Design the front cover of a control cabinet that stands behind a hatch in a solar generator. The cabinet is an open tray, 320 mm square and 60 mm deep. Seen from the front, with the tray's centre as datum, two pillars with M4 threads stand at (-62, -90) and (83, 135) mm, and end 1.5 mm in front of the tray's rim. Five electrical units fill a row 180 mm wide, centred at (-48, 85); their 45 mm high fronts must stay in reach. A signal lamp at (97.5, -94) must be visible. Cable grommets in the top and bottom walls reach to 15 mm behind the rim. The cover keeps fingers off the terminals, is removed for service, and is needed 20 times a year.

A shallow folded pan slips over the tray's rim and closes the gap along all four sides without a seal; the box outside keeps the weather off. At each corner the folds leave a notch about 4.6 mm square, too small for a finger. It is 1.52 mm S235, laser cut and folded, which needs no tooling for 20 a year.

The pan measures 323.6 mm outside, which leaves 0.3 mm between its flanges and the tray on each side. The flanges are 17 mm deep. They overlap the rim by 14 mm and end 1 mm short of the cable grommets. Flanges of 18 mm would end only 0.04 mm short of them, which is less than a fold's tolerance: a flange that comes out long would land on the rubber before the cover sits on its pillars.

One window of 182 x 47 mm frames the whole row of units with 1 mm to spare all round. A 10 mm hole shows the lamp. Two 5.5 mm holes take the M4 screws into the pillars, with enough play for the folds' tolerance. The blank is laid out from the inside, so its left and right are reversed against the front view.

CAD program (build123d, mm):

```python
"""Cabinet cover."""

from collections import namedtuple
from build123d import *

Flange = namedtuple("Flange", "a b height slots", defaults=((),))  # leaves the base along a-b; slots: along, height, length, width
UP = (0, 0, 1)
SKIN = 1.52
CLEAR = {3: 3.4, 4: 4.5, 5: 5.5, 6: 6.6, 8: 9, 10: 11, 12: 13.5}
CABINET_W = 320
CABINET_H = 320
COVER_D = 17  # ends 1 short of the cable grommets
COVER_PLAY = 0.3
PILLARS = [(-62, -90), (83, 135)]  # carry the cover, where a key reaches them through the hatch
DIN_RAIL_AT = (-20, 85)
DIN_UNIT, DIN_WINDOW = (36, 84, 44), 47  # two modules of DIN 43880, to the shoulder; the opening for its 45 mm front
DIN_XS = {name: -120 + k * DIN_UNIT[0] for k, name in enumerate(("Array breaker", "Charge breaker", "Control breaker", "Modem", "Contactor"))}
BOARD_AT = (62, -72)
BOARD_LAMP = (35.5, -22)


def pierce(points, d, about=(0, 0)):
    """Cuts round holes into the sketch that is being drawn."""
    with Locations(*[(about[0] + x, about[1] + y) for x, y in points]):
        Circle(d / 2, mode=Mode.SUBTRACT)


def setback(t):
    """From a flange's outer face to its root: thickness, bend radius and relief are t each."""
    return 3 * t


def pan(outline, height, slots=None):
    """The flanges of a sheet pan with this anticlockwise outside; slots by the number of the side."""
    points, roots = [Vector(p) for p in outline], []
    for before, corner, after in zip(points[-1:] + points, points, points[1:] + points[:1]):
        n1, n2 = ((q - p).normalized().cross(Vector(UP)) for p, q in ((before, corner), (corner, after)))
        roots.append(tuple(corner - (n1 + n2) * (setback(SKIN) / (1 + n1.dot(n2))))[:2])
    return [Flange(a, b, height, (slots or {}).get(k, ())) for k, (a, b) in enumerate(zip(roots, roots[1:] + roots[:1]))]


def oblong(length, width):
    return [(-length / 2, -width / 2), (length / 2, -width / 2), (length / 2, width / 2), (-length / 2, width / 2)]


def fold(flanges, t):
    """Adds flanges, bent up square on a radius of t, to the base of the part that is being built."""
    sections, slots = [], []
    for a, b, height, cuts in flanges:
        a, b = Vector(a), Vector(b)
        along = (b - a).normalized()
        out = along.cross(Vector(UP))
        with BuildSketch(Plane(b, x_dir=out, z_dir=-along), mode=Mode.PRIVATE) as section:
            with BuildLine():
                Polyline((t, t), (0, t), (0, 0), (t, 0))
                RadiusArc((t, 0), (3 * t, 2 * t), -2 * t)
                Polyline((3 * t, 2 * t), (3 * t, height), (2 * t, height), (2 * t, 2 * t))
                RadiusArc((2 * t, 2 * t), (t, t), t)
            make_face()
        extrude(section.sketch, amount=(b - a).length, dir=-along)
        for s, z, length, width in cuts:
            with BuildSketch(Plane((a + b) / 2 + out * 2 * t, x_dir=along, z_dir=out), mode=Mode.PRIVATE) as cut:
                with Locations((s, z)):
                    SlotOverall(length, width) if length > width else Circle(width / 2)
            extrude(cut.sketch, amount=t, dir=out, mode=Mode.SUBTRACT)


COVER_GROWN = 2 * (SKIN + COVER_PLAY)
COVER_FLANGES = pan(oblong(CABINET_W + COVER_GROWN, CABINET_H + COVER_GROWN), COVER_D)

with BuildPart() as cover:
    with BuildSketch():
        Polygon(*[f.a for f in COVER_FLANGES], align=None)
        with Locations((-sum(DIN_XS.values()) / len(DIN_XS), DIN_RAIL_AT[1])):
            RectangleRounded(len(DIN_XS) * DIN_UNIT[0] + 2, DIN_WINDOW, 1, mode=Mode.SUBTRACT)
        pierce([(-BOARD_AT[0] - BOARD_LAMP[0], BOARD_AT[1] + BOARD_LAMP[1])], 10)  # shows the board's lamp
        pierce([(-x, y) for x, y in PILLARS], CLEAR[5])
    extrude(amount=SKIN)
    fold(COVER_FLANGES, SKIN)

result = cover.part
```
